Propeller vibration spoils a drone's picture, so its camera stands on a small plate floating on three soft dampers. Sizes in mm from the aircraft's centre: x right, y forward, z up from the main plate's underside.

- Damper necks, 3.2 in diameter and 2 long, at (±28.5, 69) and (0, 34). They carry the plate's underside at z 6.
- Two upright camera brackets reach below the plate. Their outer faces are at x ±12.4, from y 53 to 68. Each has a foot under the plate with an M2 screw at (±15.5, 62).
- Between them the 20 mm wide camera tilts about y 58.5, z 12.5, its rear sweeping a 13.4 radius.
- The rear damper stands in an 11 mm wide opening, from y 30.5 to 38 and open at both ends, where the plate must float 1 mm.
- Camera and brackets, about 20 g, pull 2 N at 10 g.
- 500 a year, low price.

The camera dips through the plate's level as it tilts, so the middle has to be open. That gives a fork, with a narrow tail to the rear damper and two arms that spread to the front ones.

The damper necks set the thickness at 2 mm. Phenolic laminate, milled from sheet, is cheap and stiff enough. If the rear damper took all 2 N, the two arms, 4.6 mm wide beside the brackets, would be worst loaded 21.5 mm ahead of it: 43 x 6 / (9.2 x 2²) = 7 MPa.

The fork is 24.8 mm wide inside, so its edges locate the brackets. Its closed end lies at y 43.7, 1.4 mm behind the camera's sweep. The tail is 8 mm wide and has 1.5 mm on each side in the 11 mm opening, more than its 1 mm of float. Two small windows lighten the front arms.

CAD program (build123d, mm):

```python
"""Camera plate. X and y are the aircraft's; z 0 is the plate's own underside, which lies at z 6 in the aircraft."""

import math
from build123d import *

M2_CLEAR = 2.2
DAMPER_X, DAMPER_Y = 28.5, 69
DAMPER_REAR_Y = 34  # third damper, in the 11 mm wide opening
DAMPERS_AT = [(DAMPER_X, DAMPER_Y), (-DAMPER_X, DAMPER_Y), (0, DAMPER_REAR_Y)]
DAMPER_NECK = 3.2
CRADLE_T = 2
CAMERA_W = 20
CHEEK_T = 2.4
CHEEK_SCREW = (15.5, 62)
CHEEK_X = CAMERA_W / 2 + CHEEK_T
CRADLE_EDGE = [(4, 30.3, 3.5), (4, 39.5, 1.2), (9, 39.9, 2), (17, 45, 3), (17, 55.5, 2), (33, 67.3, 3), (30.5, 73, 3), (25.5, 72.7, 3),
               (15.5, 67, 2), (CHEEK_X, 67, 1), (CHEEK_X, 47, 1.5), (7, 43.7, 2)]
CRADLE_BAY = [(19, 59.8, 1.1), (27.5, 66, 1.1), (22.5, 68, 1.1), (19, 66, 1.1)]


def rounded(corners, plane=Plane.XY):
    """A face through corners (x, y, radius), bounded by lines and arcs."""
    turns = []
    for before, here, after in zip([corners[-1], *corners], corners, [*corners[1:], corners[0]]):
        at, radius = Vector(*here[:2]), here[2] if len(here) > 2 else 0
        back, on = (Vector(*before[:2]) - at).normalized(), (Vector(*after[:2]) - at).normalized()
        half = math.acos(back.dot(on)) / 2
        leg, rise = radius / math.tan(half), radius / math.sin(half) - radius
        turns.append((at + back * leg, at + (back + on).normalized() * rise, at + on * leg) if radius else (at,))
    edges = []
    for turn, following in zip(turns, [*turns[1:], turns[0]]):
        edges += [Edge.make_three_point_arc(*turn)] if len(turn) > 1 else []
        edges.append(Edge.make_line(turn[-1], following[0]))
    face = Face(Wire(edges))
    return plane * (face if face.normal_at().Z > 0 else -face)


def to_port(corners):
    return [(-x, *rest) for x, *rest in reversed(corners)]


def both(corners):
    return [*corners, *to_port(corners)]


with BuildPart() as plate:
    with BuildSketch():
        add(rounded(both(CRADLE_EDGE)))
        add([rounded(CRADLE_BAY), rounded(to_port(CRADLE_BAY))], mode=Mode.SUBTRACT)
    extrude(amount=CRADLE_T)
    with Locations(*DAMPERS_AT):
        Hole(DAMPER_NECK / 2)
    with Locations(*both([CHEEK_SCREW])):
        Hole(M2_CLEAR / 2)

result = plate.part
```
